This is the water vessel of a six-cup moka pot, heated on a gas or electric hob; it must deliver at least 270 ml, stay tight at 3 bar and 140 °C, take 6 bar without set, be fit for food, and give wet hands a hold against 5 N m.

Measured down from its top sealing edge, a collar with an M75 × 2.5 internal thread reaches 10 mm, and a lip of 69.4 mm bore inside it reaches 1.15 mm; a 55 × 71 mm gasket presses on the edge and on a funnel with a 66 × 0.8 mm rim, 61 mm cup and 82 mm length. A safety valve enters from the side above the water, with an M6 × 0.75 shank 9 mm long and a 5 × 1 mm O-ring under its 8 mm hexagon; 200,000 boilers are needed a year.

The room must be wide for water but the neck is only 62 mm, so no steel core can come out. The boiler is therefore gravity die-cast in aluminium A356 round a sand core, with 3.2 mm walls. Its 4 mm floor sees 0.75 × 0.3 × (50/4)² = 35 MPa at 3 bar.

Ten facets give grip and keep each flat narrow. The height of 96 mm puts the funnel's mouth 10 mm above the floor; filled to 61 mm, it delivers about 300 ml. The valve sits at 65 mm, square to its facet, in a boss 9 mm deep that gives its thread full length. A 6.6 mm counterbore squeezes the O-ring by 20%.

The neck is turned. Its 68.8 mm edge passes inside the lip and stands 2.4 mm above the thread, leaving 1.25 mm for gasket wear. A recess 66.4 mm wide and 0.7 mm deep holds the funnel's rim 0.1 mm proud, so the gasket presses on both.

The part in FreeCAD (millimetres):

```python
"""Boiler, with heights from its underside; the top sealing edge is at z = 96."""

import FreeCAD as App
import Part
from FreeCAD import Vector
from math import cos, pi, radians, sin, tan

SIDES = 10
CORNER = 1 / cos(radians(180 / SIDES))  # size over corners / size over facets
INSIDE_R = 3  # inside corners of the castings
EDGE_R = 1  # between facets, and at the root of the sealing edge
STOCK = 1.1  # left on cast faces that are turned
THREAD_D = 75
THREAD_CHAMFER = 1.6
THREAD_PLAY = 0.3  # comes off the boiler's thread, at crest, flanks and root
LAND_D, LAND_H = 68.8, 2.4  # the boiler's sealing edge, which passes inside the lip
FUNNEL_RIM_D = 66
RIM_RECESS = 0.7
SEAT_PLAY = 0.4
NECK_D = THREAD_D - THREAD_PLAY
BASE_R, BOILER_LEAN = 56.5, 9
FOOT_R, FOOT_ANGLE = 51, 30
WAIST, WAIST_FILLET, SHOULDER_ANGLE = (33.5, 81.5), 3.2, 22
BOILER_H, NECK_THREAD_L, NECK_BORE, NECK_BORE_END, BORE_CHAMFER = 96, 10, 62, 76, 0.8
BOILER_WALL, BOILER_FLOOR = 3.2, 4
VALVE_Z, VALVE_BEARING = 65, 234
PAD_D, PAD_DEPTH = 11, 9  # boss behind the valve
VALVE_D = 6
GLAND_D, GLAND_DEPTH, GLAND_LEAD = 6.6, 1.7, 0.3


def slope(angle):
    return tan(radians(angle))


FACET = App.Placement(Vector(0, 0, 0), App.Rotation(Vector(0, 0, 1), VALVE_BEARING)) * App.Placement(
    Vector((BASE_R - VALVE_Z * slope(BOILER_LEAN)) / CORNER, 0, VALVE_Z), App.Rotation())
VALVE = FACET * App.Placement(Vector(0, 0, 0), App.Rotation(
    Vector(0, 1, 0), Vector(0, 0, 1), Vector(1, 0, slope(BOILER_LEAN) / CORNER), "ZXY"))  # square to its facet


def rounded(corners):
    """A closed wire through corners of (point, fillet), where a fillet of 0 leaves the corner sharp."""
    arcs, ends = [], []
    for i, (point, radius) in enumerate(corners):
        if not radius:
            arcs.append(None)
            ends.append((point, point))
            continue
        back = (corners[i - 1][0] - point).normalize()
        ahead = (corners[(i + 1) % len(corners)][0] - point).normalize()
        half = back.getAngle(ahead) / 2
        start = point + back * (radius / tan(half))
        end = point + ahead * (radius / tan(half))
        middle = point + (back + ahead).normalize() * (radius / sin(half) - radius)
        arcs.append(Part.Arc(start, middle, end).toShape())
        ends.append((start, end))
    edges = []
    for i, arc in enumerate(arcs):
        if arc:
            edges.append(arc)
        edges.append(Part.LineSegment(ends[i][1], ends[(i + 1) % len(ends)][0]).toShape())
    return Part.Wire(edges)


def faceted(*levels, corner_r=EDGE_R):
    """A ten-sided body through levels of (height, radius over corners)."""
    sections = []
    for z, r in levels:
        corners = [Vector(r * cos(2 * pi * i / SIDES), r * sin(2 * pi * i / SIDES), z) for i in range(SIDES)]
        sections.append(rounded([(corner, corner_r) for corner in corners]))
    return Part.makeLoft(sections, True, True)


def turned(*points):
    """A body of revolution about Z through points of (radius, height) or (radius, height, fillet)."""
    outline = [(Vector(p[0], 0, p[1]), p[2] if len(p) == 3 else 0) for p in points]
    return Part.Face(rounded(outline)).revolve(Vector(0, 0, 0), Vector(0, 0, 1), 360)


def boiler_facets(bottom, top, inset=0, corner_r=EDGE_R):
    r = BASE_R - inset * CORNER / cos(radians(BOILER_LEAN))
    return faceted(*[(z, r - z * slope(BOILER_LEAN)) for z in (bottom, top)], corner_r=corner_r)


def shoulder_z(r):
    return WAIST[1] - (r - WAIST[0]) * slope(SHOULDER_ANGLE)


def boiler_room():
    """The water room and the neck, as the core leaves them."""
    bore = NECK_BORE / 2 - STOCK
    room = boiler_facets(BOILER_FLOOR, BOILER_H, BOILER_WALL, 2 * INSIDE_R)
    room = room.makeFillet(INSIDE_R, [e for e in room.Edges if e.CenterOfMass.z < BOILER_FLOOR + 1])
    room = room.common(
        turned((0, 0), (BASE_R, 0), (BASE_R, shoulder_z(BASE_R) - BOILER_FLOOR),
               (bore, shoulder_z(bore) - BOILER_FLOOR, INSIDE_R), (bore, BOILER_H), (0, BOILER_H)))
    roof = next(f for f in room.Faces if isinstance(f.Surface, Part.Cone))
    room = room.makeFillet(INSIDE_R / 2, [e for e in roof.Edges if e.CenterOfMass.z < NECK_BORE_END])
    pad = turned((0, -PAD_DEPTH), (PAD_D / 2, -PAD_DEPTH), (PAD_D / 2 + PAD_DEPTH / 5, 0), (0, 0))
    pad.Placement = VALVE
    room = room.cut(pad)
    pad_middle = VALVE.multVec(Vector(0, 0, -PAD_DEPTH / 2))
    pad_side = min(room.Faces, key=lambda f: f.CenterOfMass.distanceToPoint(pad_middle))
    return room.makeFillet(INSIDE_R / 2, [e for e in pad_side.Edges if not isinstance(e.Curve, Part.Line)])


def boiler_outline():
    """Foot, shoulder, waist, neck and sealing edge, which bound the facets."""
    r, out, step = NECK_D / 2, BASE_R + 1, BOILER_H - LAND_H
    return [(FOOT_R, 0), (out, (out - FOOT_R) * slope(FOOT_ANGLE)), (out, shoulder_z(out)), (*WAIST, WAIST_FILLET),
            (r, BOILER_H - NECK_THREAD_L), (r, step - THREAD_CHAMFER), (r - THREAD_CHAMFER, step),
            (LAND_D / 2, step, EDGE_R), (LAND_D / 2, BOILER_H)]


def funnel_seat():
    """Section of the neck's bore, with the recess in which the funnel's rim lies nearly flush with the sealing edge."""
    r, z = (FUNNEL_RIM_D + SEAT_PLAY) / 2, BOILER_H - RIM_RECESS
    return [(r, BOILER_H), (r, z), (NECK_BORE / 2 + BORE_CHAMFER, z), (NECK_BORE / 2, z - BORE_CHAMFER),
            (NECK_BORE / 2, NECK_BORE_END)]


def valve_hole():
    """The valve's hole, with the gland's counterbore and its lead."""
    bottom, gland_r = -(PAD_DEPTH + 1), GLAND_D / 2
    hole = turned((0, bottom), (VALVE_D / 2, bottom), (VALVE_D / 2, -GLAND_DEPTH), (gland_r, -GLAND_DEPTH),
                  (gland_r, -GLAND_LEAD), (gland_r + GLAND_LEAD, 0), (gland_r + GLAND_LEAD, 1), (0, 1))
    hole.Placement = VALVE
    return hole


boiler = (
    boiler_facets(0, BOILER_H)
    .common(turned((0, 0), *boiler_outline(), (0, BOILER_H)))
    .cut(boiler_room())
    .cut(turned((0, BOILER_H), *funnel_seat(), (0, NECK_BORE_END)))
    .cut(valve_hole())
)

result = boiler
Part.show(result)
```
